We need the chest half of a hand-posed toy robot's body, 200,000 a year. It should look armoured and feel like metal. Datum: midway between the hip centres; x sideways, y back, z up.

- Back half: meets at y = 0. Two 2 × 8 mm thread-forming screws come through it at x = 0, z = 21.5 and 5, heads bearing at y = 2.2. Round each, a pocket 4.05 mm across and 0.8 deep faces you.
- Shoulders: soft cups, 10.8 mm across on 8.5 mm balls, at x = ±15.2, z = 20.2, opening outward. The 4.8 mm arms tilt 30°.
- Hips: like cups at x = ±12.5, z = 0, opening down, each with a crown key 2.4 mm wide. The 4.6 mm legs swing 80° forward.
- Neck post: key 8 × 7 × 1.6 mm centred at z = 28.5, with crush ribs 0.17 mm high on every face and a 5.6 mm stem upward. It mustn't rattle.

Each shoulder takes 25 N mm in use, and children will pull the limbs.

The sockets must be strong and cast to size, and the piece must feel like metal, so it is a zinc die casting drawn forward, painted with the seats masked. Walls are 1 mm, with 2° of draft outside. The sides of the hip arches and of the neck key's pocket, and the flat sides and undersides of the cheeks inboard of the arches, would drag in the die if they lay parallel to the draw, so they have 0.5°: the arches widen forward and the cheeks' sides lean with them, the undersides rise forward, and the pocket keeps its size at the parting and narrows toward its floor. The gap round the key shrinks from 0.125 mm a side at the parting to 0.09 mm at the floor, so the post's ribs still bite by about 0.05 mm at the parting and by more further in.

Solid blocks back each cup's gripping band and carry a lip of 7.75 mm, smaller than the 8.5 mm ball, so a pulled limb bears on metal. The mouths open at 31°, which lets an arm tilt its 30°. At each hip an arch, 5.6 mm wide at the back and 5.7 mm at the front, runs forward up to z = 1.6 for the leg.

Two bosses have 1.85 mm pilots and end in 3.8 mm spigots, 0.8 high, which enter the back's pockets. The neck's key has a pocket 0.25 mm larger than itself at the parting, for crush ribs on the post to fill; the bore above is 5.55 mm and pinches the stem.

The armour is all relief that draws forward: a breast about 0.5 mm proud, a chest plate, round studs, and slats 0.4 mm high.

The part in build123d (millimetres):

```python
"""Torso front."""

import math
from functools import cache
from build123d import *

DRAFT = 1  # degrees, on the screws' pilots
RIB_DRAFT = 0.7
CORE_DRAFT = 2  # inside of castings, and the torso's outside
FIT_DRAFT = 0.5  # on the hip arches, the cheeks beside them and the neck key's pocket
GAP = 0.02  # between a ball and the zinc, and past a seat's rim
PLAY = 0.25  # across a spigot, peg or key that only locates
CRUSH = 0.05
FAR = 32  # beyond the outside of any one piece
SIDES = (1, -1)
SCREW_L = 8
ZINC_PILOT_D = 1.85
BOSS_D = 4.2
SPIGOT_D = 3.8
SCREW_SEAT, SPIGOT_H = 2.2, 0.8  # from the parting to the head; depth to which a boss enters its tube
NECK_D = 5.6
TORSO_ROWS = [(-4.6, 7.5, 4.5), (-3, 11.3, 7), (0, 13.8, 9.3), (4, 15, 11), (9, 15.9, 12.2), (14, 16.9, 12.7),
              (19, 17.4, 12.6), (23.5, 17, 11.9), (26.8, 15.2, 10.5), (29, 11.7, 8.4), (30.1, 7.4, 6), (30.8, 3.6, 3.4)]
TORSO_FULL = (2.4, 2.4)
ZINC_WALL = 1
HIP_X, HIP_DOME_R, HIP_DOME_AT = 12.5, 7.2, (0.5, 0.7)
HIP_ARCH_W, HIP_ARCH_TOP = 5.6, 1.6
HIP_CHEEK_R, HIP_CHEEK_Z = 7.8, -5.2  # the socket's inner cheek, which hangs below the belly
SHOULDER_X, SHOULDER_Z, COLLAR_R, COLLAR_X = 15.2, 20.2, 6.4, 18.7
OPENING_R = 4.8  # of the shoulder and hip openings
NECK_KEY, NECK_KEY_Z = (8, 7, 1.6), 28.5
TORSO_SCREWS = [(0, 21.5), (0, 5)]
BREAST_EDGE = [(0, 9.7), (5.5, 9.9), (10, 11), (13.5, 13.2), (17, 17.5)]  # x, z
BREAST_H, BREAST_SHRINK, PLATE_H = 1.3, 0.94, 1
PLATE = [(5.9, 30.3), (4.3, 16.4)]
GRILLE, GRILLE_RIBS = [(3.8, 28.6), (3.6, 25), (1.9, 18.5)], 8
BELLY, BELLY_RIBS = [(4.8, 8.1), (7.1, 3.3), (3.5, 2.6)], 3
GROOVE_W, SLAT_H = 0.5, 0.4
STUDS = [(12.8, 22.3, 4.8, 0.9, 0.3), (10.8, 7.5, 5.2, 0.8, -0.5)]  # x, z, diameter, height, and the step up or down to its middle
STUD_MIDDLE_D = 2.6
PELVIS_EDGE, PELVIS_H = [(0, 1.5), (4.5, 1.8), (7.5, 2.6), (9.3, 3)], 0.4  # x, z
BALL_D, SEAT_D, SEAT_RIM = 8.5, 10.8, 0.8  # a seat is a cup that reaches so far past its ball's middle
SEAT_KEY_W, SEAT_KEY_TIP, SEAT_KEY_L, SEAT_KEY_R, POCKET_WALL = 2.4, 1.5, 4, 6.5, 1
SHOULDER_CRADLE, HIP_CRADLE = 1.5, 2.4  # how far behind the ball's middle the castings back a seat all round
MOUTH_TILT = 31  # the mouths of shoulders and hips narrow at this angle to a zinc lip of 7.75, which keeps the balls in
ARM_D = 4.8


def slope(degrees):
    return math.tan(math.radians(degrees))


def at_y(y):
    """A sketch plane with x to the right and z up; it extrudes forward."""
    return Plane.XZ.offset(-y)


def both_sides(points):
    return [*points, *((-x, z) for x, z in reversed(points) if x)]


def peg(start, end, d, draft=RIB_DRAFT):
    """A round boss or hole, d across at its start, that grows by the draft toward its end."""
    way = Vector(end) - Vector(start)
    return Solid.make_cone(d / 2, d / 2 + way.length * slope(draft), way.length, Plane(start, z_dir=way))


def pegs(places, y0, y1, d, draft=RIB_DRAFT):
    return [peg((x, y0, z), (x, y1, z), d, draft) for x, z in places]


def turned(points, plane=Plane.XY):
    """A solid of revolution about the plane's normal, from its outline (r, height)."""
    with BuildPart() as solid:
        with BuildSketch(Plane.XZ):
            with BuildLine():
                Polyline(*points, close=True)
            make_face()
        revolve(axis=Axis.Z)
    return plane * solid.part


def polar(r, degrees):
    return r * math.cos(math.radians(degrees)), r * math.sin(math.radians(degrees))


def dome(rows, plane, inset, full, draft):
    """Half of a smooth body, lofted along the plane's x through rows (x, from, to, height); it runs a little past the parting.
    full, on the side of from and of to: 2 gives elliptic sections, more gives squarer ones. inset: the same body so much further in."""
    middle, reach, sections = (rows[0][0] + rows[-1][0]) / 2, (rows[-1][0] - rows[0][0]) / 2, []
    for k, (x, low, high, top) in enumerate(rows):
        before, after = rows[max(k - 1, 0)], rows[min(k + 1, len(rows) - 1)]
        flare = math.atan2((after[2] - after[1] - before[2] + before[1]) / 2, after[0] - before[0])
        along = inset * (math.sin(flare) if 0 < k < len(rows) - 1 else math.copysign(1, middle - x))
        across, points = inset * math.cos(flare), []
        for turn in map(math.radians, range(-15, 196, 15)):
            power = full[math.cos(turn) > 0]
            r = (abs(math.cos(turn)) ** power + abs(math.sin(turn)) ** power) ** (-1 / power)
            z = (top - across) * r * math.sin(turn)
            y = ((high - low) / 2 - across - slope(draft) * z) * r * math.cos(turn)
            points.append((x + along - (x - middle) / reach * slope(draft) * z, (low + high) / 2 + y, z))
        arch = Edge.make_spline(points, parameters=list(range(len(points))))
        sections.append(plane * Wire([arch, Edge.make_line(points[-1], points[0])]))
    return Solid.make_loft(sections)


def seat_room(press=0.0):
    """Room for a seat, and beyond its rim for the bare ball."""
    r, ball, shoulder = SEAT_D / 2 - press, BALL_D / 2 + GAP, 14
    with BuildPart() as room:
        with BuildSketch(Plane.YZ):
            with BuildLine():
                CenterArc((0, 0), r, -90, 90)
                Polyline((r, 0), (r, SEAT_RIM + GAP), polar(ball, shoulder))
                CenterArc((0, 0), ball, shoulder, 90 - shoulder)
                Line((0, ball), (0, -r))
            make_face()
        revolve(axis=Axis.Z)
    return room.part


@cache
def torso_skin(inset=0.0):
    rows = [(z, -half, half, deep) for z, half, deep in TORSO_ROWS]
    return dome(rows, Plane((0, 0, 0), x_dir=(0, 0, 1), z_dir=(0, -1, 0)), inset, TORSO_FULL, CORE_DRAFT)


SHOULDERS = {s: Pos(s * SHOULDER_X, 0, SHOULDER_Z) * Rot(0, s * 90, 0) for s in SIDES}  # z runs out through the mouth
HIPS = {s: Pos(s * HIP_X, 0, 0) * Rot(0, 180, 0) for s in SIDES}
SOCKETS = [*SHOULDERS.values(), *HIPS.values()]
PELVIS_FLOOR = Plane((0, 0, TORSO_ROWS[0][0] + 0.1), z_dir=(0, slope(CORE_DRAFT), 1))


def relief(outline, height, shrink=1, inset=0.0):
    """An outline on the chest, filled up to the skin as shifted forward by the height; a shrunk skin fades out at the sides."""
    with BuildPart() as raised:
        extrude(Plane.XZ.offset(2) * outline, FAR, dir=(0, -1, 0))
        add(Pos(0, -height, 0) * torso_skin(inset).scale(shrink, about=(0, 0, BREAST_EDGE[0][1])), mode=Mode.INTERSECT)
    return raised.part


def slats(points, count):
    """A panel's outline, parted into level slats."""
    top, bottom = points[0][1], points[-1][1]
    with BuildSketch() as panel:
        Polygon(*reversed(both_sides(points)), align=None)
        with Locations((0, (top + bottom) / 2)):
            with GridLocations(0, (top - bottom) / count, 1, count - 1):
                Rectangle(FAR, GROOVE_W, mode=Mode.SUBTRACT)
    return panel.sketch


def seat_ribs(cradle, width):
    """A block that backs the seat's band all round and carries the lip, and a rib of that width behind the seat's crown."""
    with BuildPart() as ribs:
        with BuildSketch(at_y(0.5)):
            with Locations((0, -SEAT_D / 2 - 0.2)):
                RectangleRounded(width, POCKET_WALL, 0.3)
            with Locations((0, -cradle)):
                RectangleRounded(SEAT_D + 2 * POCKET_WALL, SEAT_D, 0.6, align=(Align.CENTER, Align.MIN))
        extrude(amount=FAR / 2, taper=-1.5)
    return ribs.part


def seat_key(grow=0.0):
    """On a hip seat's crown; it tapers both ways, so that each casting finds it."""
    w, tip, length = (size / 2 + grow for size in (SEAT_KEY_W, SEAT_KEY_TIP, SEAT_KEY_L))
    with BuildPart() as key:
        with BuildSketch(Plane.XY.offset(-BALL_D / 2 - GAP)):
            Polygon(*both_sides([(tip, -length), (w, 0), (tip, length)]), align=None)
        extrude(amount=BALL_D / 2 - SEAT_KEY_R - 4 * grow)
    return key.part


def socket_mouth():
    """From the lip, a cone on which the stem stops; then the opening."""
    throat = ARM_D / 2 / math.cos(math.radians(MOUTH_TILT))
    return turned([(0, 0), (throat, 0), (OPENING_R, (OPENING_R - throat) / slope(MOUTH_TILT)), (OPENING_R + 0.4, SEAT_D), (0, SEAT_D)]).rotate(Axis.Z, 90)


def hip_dome(s, inset=0.0):
    return Pos(s * (HIP_X + HIP_DOME_AT[0]), 0, HIP_DOME_AT[1]) * Rot(0, 15, 90) * Solid.make_sphere(HIP_DOME_R - inset)


def hip_cheek():
    """Inboard of the left hip's arch."""
    with BuildPart() as cheek:
        with Locations((HIP_X, 0, 0)):
            Sphere(HIP_CHEEK_R, rotation=(0, 90, 0))
        split(bisect_by=Plane((HIP_X - HIP_ARCH_W / 2 - 0.1, 0, 0), z_dir=(1, -slope(FIT_DRAFT), 0)), keep=Keep.BOTTOM)
        split(bisect_by=Plane.XZ)
        split(bisect_by=Plane((0, 0, HIP_CHEEK_Z), z_dir=(0, slope(FIT_DRAFT), 1)))
    return cheek.part


def torso_half(boss_d, *hollows):
    """What both castings share, as the front one lies."""
    with BuildPart() as room:
        add([torso_skin(ZINC_WALL), *hollows])
        add([hip_dome(s, ZINC_WALL).split(Plane((0, 0, HIP_CRADLE - 0.3), z_dir=(0, slope(CORE_DRAFT), 1))) for s in SIDES])
        add([at * seat_ribs(SHOULDER_CRADLE, SEAT_KEY_W) for at in SHOULDERS.values()], mode=Mode.SUBTRACT)
        add([at * seat_ribs(HIP_CRADLE, SEAT_KEY_W + 2 * POCKET_WALL) for at in HIPS.values()], mode=Mode.SUBTRACT)
        add(pegs(TORSO_SCREWS, SPIGOT_H, -FAR / 2, boss_d, 1.5), mode=Mode.SUBTRACT)
        with BuildSketch(at_y(1)):
            with Locations((0, NECK_KEY_Z + 1)):
                RectangleRounded(NECK_KEY[0] + 2 * POCKET_WALL, NECK_KEY[2] + 2 * POCKET_WALL + 2, 0.6)
        extrude(amount=FAR / 2, taper=-CORE_DRAFT, mode=Mode.SUBTRACT)
    lip = COLLAR_X - SHOULDER_X
    collar = [(0, -4), (COLLAR_R + 0.2, -4), (COLLAR_R, lip - 0.7), (COLLAR_R - 0.5, lip - 0.15), (OPENING_R - 1, lip + 0.15), (0, lip + 0.15)]
    with BuildPart() as half:
        add(torso_skin())
        for s in SIDES:
            add([SHOULDERS[s] * Rot(0, 0, 90) * turned(collar), hip_dome(s)])
        split(bisect_by=Plane.XZ)
        split(bisect_by=PELVIS_FLOOR)
        add([hip_cheek(), hip_cheek().mirror(Plane.YZ)])
    with BuildPart() as openings:
        add([at * seat_room() for at in SOCKETS] + [at * socket_mouth() for at in SOCKETS])
        add([at * seat_key(0.05) for at in HIPS.values()])
        with Locations((0, 0, NECK_KEY_Z)):
            Cylinder((NECK_D - CRUSH) / 2, FAR / 4, align=(Align.CENTER, Align.CENTER, Align.MIN), rotation=(0, 0, 90))
        width, depth, height = (size + PLAY for size in NECK_KEY)
        with BuildSketch(at_y(0)):  # the key's pocket, which narrows toward its floor
            with Locations((0, NECK_KEY_Z)):
                Rectangle(width, height)
        extrude(amount=depth / 2, taper=FIT_DRAFT)
    return half.part, room.part, openings.part


def hip_arches():
    with BuildPart() as arches:
        with BuildSketch(at_y(-1)):
            with Locations(*[(s * HIP_X, HIP_ARCH_TOP - FAR / 4) for s in SIDES]):
                SlotOverall(FAR / 2, HIP_ARCH_W, rotation=90)
        extrude(amount=FAR / 2, taper=-FIT_DRAFT)
    return arches.part


def chest_field(edge, far):
    """All that lies between a curved edge and the height far."""
    with BuildSketch() as field:
        with BuildLine():
            points = both_sides(edge[::-1])
            Spline(points)
            Polyline(points[-1], (points[-1][0], far), (points[0][0], far), points[0])
        make_face()
    return field.sketch


def disc(x, z, d):
    return Pos(x, z) * Face(Wire.make_circle(d / 2))


breast = chest_field(BREAST_EDGE, FAR)
with BuildSketch() as plate:
    Polygon(*reversed(both_sides(PLATE)), align=None)
    fillet(plate.vertices(), 1)
half, room, openings = torso_half(BOSS_D, relief(Pos(0, 1.2 * ZINC_WALL) * breast, BREAST_H, BREAST_SHRINK, 1.05 * ZINC_WALL))  # the wall follows the breast
with BuildPart() as front:
    add(half)
    add(relief(breast, BREAST_H, BREAST_SHRINK))
    add(relief(plate.sketch, PLATE_H))
    add(relief(chest_field(PELVIS_EDGE, -FAR), PELVIS_H).split(PELVIS_FLOOR.offset(PELVIS_H)))
    for x, z, d, height, step in STUDS:
        add([relief(disc(s * x, z, d) - disc(s * x, z, STUD_MIDDLE_D), height) for s in SIDES])
        add([relief(disc(s * x, z, STUD_MIDDLE_D + GAP), height + step) for s in SIDES])
    add([relief(slats(GRILLE, GRILLE_RIBS), PLATE_H + SLAT_H), relief(slats(BELLY, BELLY_RIBS), SLAT_H)])
    add(room, mode=Mode.SUBTRACT)
    add(openings, mode=Mode.SUBTRACT)
    add(hip_arches(), mode=Mode.SUBTRACT)
    add(pegs(TORSO_SCREWS, 0, SPIGOT_H, SPIGOT_D, -CORE_DRAFT))
    add(pegs(TORSO_SCREWS, SPIGOT_H, SCREW_SEAT - SCREW_L - 0.7, ZINC_PILOT_D, -DRAFT), mode=Mode.SUBTRACT)

result = front.part
```
